- Two of these, side by side, carry rotation 1:1 between parallel shafts in the side of a robot's wrist.
- Shaft distance: 129 mm.
- Datum: outer face of the shaft's outer ball bearing; distances run outward.
- Shaft: 14.97 mm, with a 5 mm key, 12 mm long and centred at 11 mm. A circlip groove begins at 21 mm.
- The bearing's inner ring is about 20 mm across and may be touched; its outer ring may not. It lies in a 32 mm bore whose mouth is at 4 mm.
- Screw heads round the shafts stand up to 9 mm.
- The cover's inside is at 23 mm, and 68 mm from each shaft's axis.
- 12 N m peak, reversing, about 1,900 rpm, in oil. Low inertia is welcome.
- 800 a year.

Equal gears on 129 mm centres have a 129 mm pitch circle. Module 1.5 gives 86 teeth and a 132 mm tip circle, 2 mm inside the cover.

The force is small: 12 / 0.0645 = 190 N. An 11 mm face is ample, and it fits between the screw heads at 9 mm and the cover at 23 mm; the teeth run from 10 to 21 mm.

The hub bridges the gap to the bearing. Its first 3 mm are only 21 mm across, so it enters the 32 mm bore and touches the inner ring alone. Then it widens to 28 mm, which gives the keyway some wall. The first 3 mm are too thin for a closed keyway: its roof lies 9.8 mm from the axis, which would leave a skin of 0.7 mm at most, and the end chamfer would break through at the keyway's corners. Once hardened, that skin could crack and drop splinters into the oil. So the keyway is milled open there before hardening, with a slot 5 mm wide and 3 mm deep from the hub's end; the key starts at 5 mm and loses no hold.

Six 24 mm holes through the web take out 0.23 kg, leaving about 12 mm of metal toward both rim and hub.

The bore is 15 mm, so the gear slides on with 0.03 mm of play and is bonded. 16MnCr5 is turned, broached, slotted, hobbed and case-hardened, then ground, because the teeth reverse constantly.

The model, in CadQuery:

```python
"""Cheek gear. z runs outward along the shaft; the brief's datum lies at z = 76."""

import math
import cadquery as cq

LEAD = 0.5  # lead-in chamfer
BACKLASH = 0.06
PRESSURE_ANGLE = math.radians(20)

MODULE, COUNT = 1.5, 86
TIP_D = MODULE * (COUNT + 2)
START, NECK_END, TEETH_START, END = 76, 79, 86, 97
NECK_D, HUB_D, BORE_D = 21, 28, 15

# A parallel key to DIN 6885 on the +x side of the shaft
KEY_WIDTH = 5
KEY_ROOF = BORE_D / 2 - 0.6 * KEY_WIDTH + KEY_WIDTH + 0.3


def polar(radius, angle):
    return radius * math.cos(math.radians(angle)), radius * math.sin(math.radians(angle))


def involute(a):
    return math.tan(a) - a


def tooth_gaps():
    """The space around the teeth of an involute spur gear, with a tooth on +x."""
    pitch = MODULE * COUNT / 2
    base, tip = pitch * math.cos(PRESSURE_ANGLE), TIP_D / 2
    root = tip - 2.25 * MODULE
    thick = MODULE * math.pi / 2 - BACKLASH

    def half(r):
        return math.degrees(thick / 2 / pitch + involute(PRESSURE_ANGLE) - involute(math.acos(base / r)))

    radii = [root + (tip - root) * k / 6 for k in range(7)]
    outline = cq.Workplane("XY", origin=(0, 0, TEETH_START)).circle(tip + 1)
    for k in range(COUNT):
        at = 360 * k / COUNT
        up, down = ([polar(r, at + side * half(r)) for r in radii] for side in (-1, 1))
        outline = outline.moveTo(*up[0]) if k == 0 else outline.lineTo(*up[0])
        outline = (
            outline.spline(up[1:], includeCurrent=True)
            .lineTo(*down[-1])
            .spline(down[-2::-1], includeCurrent=True)
        )
    return outline.close().extrude(END - TEETH_START)


profile = [
    (BORE_D / 2 + LEAD, START),
    (NECK_D / 2 - LEAD, START),
    (NECK_D / 2, START + LEAD),
    (NECK_D / 2, NECK_END),
    (HUB_D / 2 - LEAD, NECK_END),
    (HUB_D / 2, NECK_END + LEAD),
    (HUB_D / 2, TEETH_START),
    (TIP_D / 2 - LEAD, TEETH_START),
    (TIP_D / 2, TEETH_START + LEAD),
    (TIP_D / 2, END - LEAD),
    (TIP_D / 2 - LEAD, END),
    (BORE_D / 2 + LEAD, END),
    (BORE_D / 2, END - LEAD),
    (BORE_D / 2, START + LEAD),
]

part = (
    cq.Workplane("XZ")
    .polyline(profile)
    .close()
    .revolve(360, (0, 0, 0), (0, 1, 0))
    .faces(">Z")
    .workplane(origin=(0, 0, END))
    .polarArray(38, 30, 360, 6)
    .hole(24, 12)
)

keyway = cq.Workplane("XY", origin=(0, 0, START)).box(
    KEY_ROOF, KEY_WIDTH, END - START, centered=(False, True, False)
)
# the neck is slotted open over the keyway before hardening, so that no thin skin is left
neck_slot = cq.Workplane("XY", origin=(0, 0, START)).box(
    NECK_D / 2 + 1, KEY_WIDTH, NECK_END - START, centered=(False, True, False)
)

result = part.cut(keyway).cut(neck_slot).cut(tooth_gaps())
```
